Two cable sleeves, Ø4 each, run through the hollow drive shaft of a robot's wrist-roll joint. The shaft spins at up to 3,500 rpm and must never touch them. Design the guard between cables and shaft.

Measure from the outer face of the output hub. The hub turns slowly with the joint; its bore is Ø19 and 13.5 mm long, with a 0.5 mm chamfer at the outer face. Behind it lies the spinning shaft, Ø21 at its narrowest, which ends 153 mm from the datum. The guard can be held only at the hub.

A smooth bush with a Ø15.8 shank, 8 mm long, will be glued into each end of the guard. An encoder board stands 13 mm from the axis beyond the shaft. We build 10 joints of this kind a year.

The guard is a thin tube that turns slowly with the hub while the shaft spins round it. It is turned from 6061 tube, which is light enough to be held at one end.

The narrowest shaft bore, Ø21, sets the outside. Over most of its length the guard is Ø18.5, leaving 1.25 mm all round. The bore is 16 mm, for the bushes' shanks, so the wall there is 1.25 mm.

At the hub the tube grows to Ø18.96 over 11 mm and is glued into the Ø19 bore. A small flare at the mouth sits in the hub's chamfer, so the guard cannot be pushed in too far while the glue sets.

It is 159 mm long and ends 6 mm beyond the shaft, so the cables bend only where nothing spins. Both ends of the bore are chamfered for the bushes.

CAD program (OpenSCAD, mm):

```openscad
// Roll guard.

$fn = 96;

LEAD_IN = 0.5;
PLAY = 0.04;
HUB_T = 11;
GUARD_D = 19;
GUARD_BORE = 16;
ROLL_GUARD_L = 159;

// The solid that an outline of (radius, z) points sweeps about z.
module turned(points) {
    rotate_extrude()
        polygon(points);
}

length = ROLL_GUARD_L;

r = GUARD_D / 2;
glued = (GUARD_D - PLAY) / 2;
inner = GUARD_BORE / 2;
c = LEAD_IN;

turned([
    [inner + c, 0],
    [r + c, 0],
    [glued, glued - r - c],
    [glued, -HUB_T],
    [r - 0.25, -HUB_T - 3],
    [r - 0.25, -length],
    [inner + c, -length],
    [inner, -length + c],
    [inner, -c]
]);
```
